Seven grooved rings, 2100 long together, sit on the tubular core of a slitting shaft. This part clamps them endwise against a fixed collar at the far end. We need 30 a year.

Datum: the outer face of the last ring, on the shaft's axis.

- Core: 100 outside, threaded M100x2 from 5 inside the datum to its end, 30 outside it.
- Rings: 120 outside, 100 bore. Film runs over them right up to the datum and may wander past it, so nothing may stand as high as the rings.
- The side frame is 125 from the datum.
- The shaft turns at up to 930 rpm and must not shake the part loose.
- It is tightened by hand, from the side.

Film may stray over this nut, so its outside is 119, half a millimetre below the rings all round. It is 30 wide and uses all the thread outside the rings, ending flush with the core.

That leaves a wall of 9.5. It has four radial holes of 8 for a pin spanner, reached from the side. They stop short of the thread.

A radial M6 hole, midway between two of them, takes a set screw that locks the nut on the core.

It is turned and threaded from C45 tube, which wastes less than solid bar for a ring this thin. The outer edges are chamfered by 1.

CAD program (build123d, mm):

```python
"""Ring nut."""

import math
from build123d import *

WEB = 2100
ROLLER_D = 120
ROLLER_FACE = 2160
GROOVED_CORE = (100, 84)
SPANNER_PIN = 8


def polar(r, angle, about=(0, 0)):
    return about[0] + r * math.cos(math.radians(angle)), about[1] + r * math.sin(math.radians(angle))


def circle_of(d, count, start=0, about=(0, 0)):
    return [polar(d / 2, start + 360 * k / count, about) for k in range(count)]


UP, DOWN = (Align.CENTER, Align.CENTER, Align.MIN), (Align.CENTER, Align.CENTER, Align.MAX)


def outline(points):
    """A closed sketch through (x, y) or (x, y, corner radius)."""
    marks = []
    for before, here, after in zip(points[-1:] + points[:-1], points, points[1:] + points[:1]):
        at = Vector(*here[:2])
        if len(here) == 2:
            marks.append([at])
            continue
        a, b = (Vector(*before[:2]) - at).normalized(), (Vector(*after[:2]) - at).normalized()
        half = math.acos(a.dot(b)) / 2
        leg = here[2] / math.tan(half)
        marks.append([at + a * leg, at + (a + b).normalized() * (here[2] / math.sin(half) - here[2]), at + b * leg])
    with BuildSketch() as sketch:
        with BuildLine():
            for mark, following in zip(marks, marks[1:] + marks[:1]):
                if len(mark) == 3:
                    ThreePointArc(*mark)
                if (mark[-1] - following[0]).length > 1e-6:
                    Line(mark[-1], following[0])
        make_face()
    return sketch.sketch


def half_section(points):
    """(r, z) points, to revolve about z."""
    return Plane.XZ * outline(points)


def stepped(start, *steps, bore=0, edge=1):
    """Half section of a turned piece from z = start: each step is (diameter, end), both ends chamfered."""
    points, z = [], start
    for d, end in steps:
        points += [(d / 2, z), (d / 2, end)]
        z = end
    if edge:
        points = [(points[0][0] - edge, start), (points[0][0], start + edge), *points[1:-1], (points[-1][0], z - edge), (points[-1][0] - edge, z)]
    return half_section([(bore / 2, start), *points, (bore / 2, z)])


def cross_drill(d, depth, way, points, mode=Mode.SUBTRACT):
    with Locations(*[Location(Plane(origin=p, z_dir=way)) for p in points]):
        Cylinder(d / 2, depth, align=UP, mode=mode)


wide = (ROLLER_FACE - WEB) / 2
with BuildPart() as nut:
    revolve(stepped(0, (ROLLER_D - 1, wide), bore=GROOVED_CORE[0]), Axis.Z)
    for x, y in circle_of(ROLLER_D, 4):
        with Locations(Plane(origin=(x, y, wide / 2), z_dir=(-x, -y, 0)).offset(5)):  # for a pin spanner
            Cylinder(SPANNER_PIN / 2, 5, align=DOWN, mode=Mode.SUBTRACT)
            Cone(SPANNER_PIN / 2, 0, 0.3 * SPANNER_PIN, align=UP, mode=Mode.SUBTRACT)
    cross_drill(6, ROLLER_D, (1, 1, 0), [(0, 0, wide / 2)])  # locking screw

result = nut.part
```
